Two of these springs, riveted to the faces of a rotor's 0.9 mm web, bridge the fixed contacts of a DC isolator: they carry 13 A each and must pinch contacts 1.21 mm thick, which begin 13.7 mm from the axis, with about 4.3 N as the rotor snaps through 90°. From the rotor's axis, the leaf has to clear a 13.6 mm hub, fit a key 18 mm long and 3 mm wide that points at the contacts, and take 1.4 mm rivets 9.05 mm to either side, across the key; the web ends at 12.7 mm radius, and beside the 8.2 mm wide openings for the arms, walls leave a circle of 23 mm. Beyond 16 mm radius the pair passes through slots in steel plates, 4.8 mm high and closed at 18.6 mm; one shape must suit both faces of the web, and 400,000 are needed a year.

Spring and conductor are one piece here, which calls for beryllium copper: 0.5 mm mill-hardened strip, blanked, formed and silvered.

The hub would cut an 8 mm strip in two, so the middle widens to a 22.4 mm ring. Beside the rivet holes it keeps 2 × 2.8 × 0.5 = 2.8 mm², or 13 / 2.8 = 4.6 A/mm². A slot over the key takes the turning force along with the rivets.

From 11.5 mm out, each arm is bent 3° toward the web and rests on its rim, already under load. The contact lifts it off, so metal alone carries the pinch. The 4.3 N is an estimate to be tested.

Lips bent up by 30° rise 1 mm and lead the arms onto the contact. They stand on both edges of each arm, because a leaf turned over for the other face leads with the opposite edges.

The arms end at 17.8 mm; their corners sweep 18.2 mm and clear the slots.

The part in OpenSCAD (millimetres):

```openscad
// Contact leaf. Two leaves are riveted to each other through a rotor's web, on whose rim their bent arms rest. A fixed contact lifts the arms off it, 0.5 from
// their free shape, and is pinched with 4.3 N by metal alone; wings lead in. Six poles drag with 0.22 N m greased, and 0.8 N m dry.

$fn = 192;
eps = 0.01;

function row(middle, pitch, count) = [for (k = [0 : count - 1]) middle + pitch * (k - (count - 1) / 2)];
function grid(xs, ys) = [for (y = ys, x = xs) [x, y]];

TIGHT_R = 0.5;
SHAFT_PLAY = 0.1;
END_PLAY = 0.2;
CONTACT_W = 8;
LEAF_T = 0.5;
LEAF_R = 18;
LEAF_RING = 22.4;
LEAD_IN = 0.2;
// each arm is bent toward the rotor's web by this angle, so far from the middle
LEAF_SET = 3;
LEAF_KNEE = 11.5;
LEAF_BEND_R = 2;
WING_X = 15;
WING_W = 4;
WING_L = 1.6;
WING_R = 1;
WING_ANGLE = 30;
HUB_D = 13.6;
ROTOR_KEY = [18, 3, 2.5];
LEAF_RIVETS = grid([0], row(0, 18.1, 2));
LEAF_RIVET_D = 1.4;

// One side of a bent strip: an arc about [0, middle], then a straight end
function bent_side(r, middle, angle, end, steps = 16) = concat(
    [for (k = [0 : steps]) let (a = angle * k / steps) [r * sin(a), middle - r * cos(a)]],
    [[r * sin(angle) + end * cos(angle), middle - r * cos(angle) + end * sin(angle)]]
);

// Sheet that lies on the x axis up to x = 0, and bends upward from there
module strip(start, r, angle, end) {
    lower = bent_side(r + LEAF_T, r + LEAF_T, angle, end);
    upper = bent_side(r, r + LEAF_T, angle, end);
    polygon(concat(
        [[-start, 0]],
        lower,
        [for (k = [len(upper) - 1 : -1 : 0]) upper[k]],
        [[-start, LEAF_T]]
    ));
}

module wing() {
    strip(eps, WING_R, WING_ANGLE, WING_L);
}

module plan() {
    difference() {
        union() {
            square([2 * (LEAF_R - LEAD_IN), CONTACT_W], center = true);
            circle(d = LEAF_RING);
        }
        circle(d = HUB_D + END_PLAY);
        for (p = LEAF_RIVETS)
            translate(p) circle(d = LEAF_RIVET_D + SHAFT_PLAY);
        offset(r = TIGHT_R)
            square([ROTOR_KEY[0] + END_PLAY - 2 * TIGHT_R, ROTOR_KEY[1] + SHAFT_PLAY - 2 * TIGHT_R], center = true);
    }
}

module profile() {
    for (side = [0, 1])
        mirror([side, 0])
            translate([LEAF_KNEE, LEAF_T])
                mirror([0, 1])
                    strip(LEAF_KNEE + eps, LEAF_BEND_R, LEAF_SET, LEAF_R);
}

// Places its children on the bent arm, at x along it
module on_arm(x) {
    translate([LEAF_KNEE, 0, -LEAF_BEND_R])
        rotate([0, LEAF_SET, 0])
            translate([x - LEAF_KNEE, 0, LEAF_BEND_R])
                children();
}

module leaf() {
    intersection() {
        rotate([90, 0, 0])
            linear_extrude(2 * LEAF_R, center = true) profile();
        linear_extrude(2 * LEAF_R, center = true) plan();
    }
    for (end = [0, 1])
        mirror([end, 0, 0])
            on_arm(WING_X)
                rotate([90, 0, 90])
                    linear_extrude(WING_W, center = true)
                        for (side = [0, 1])
                            mirror([side, 0])
                                translate([CONTACT_W / 2, 0]) wing();
}

leaf();
```
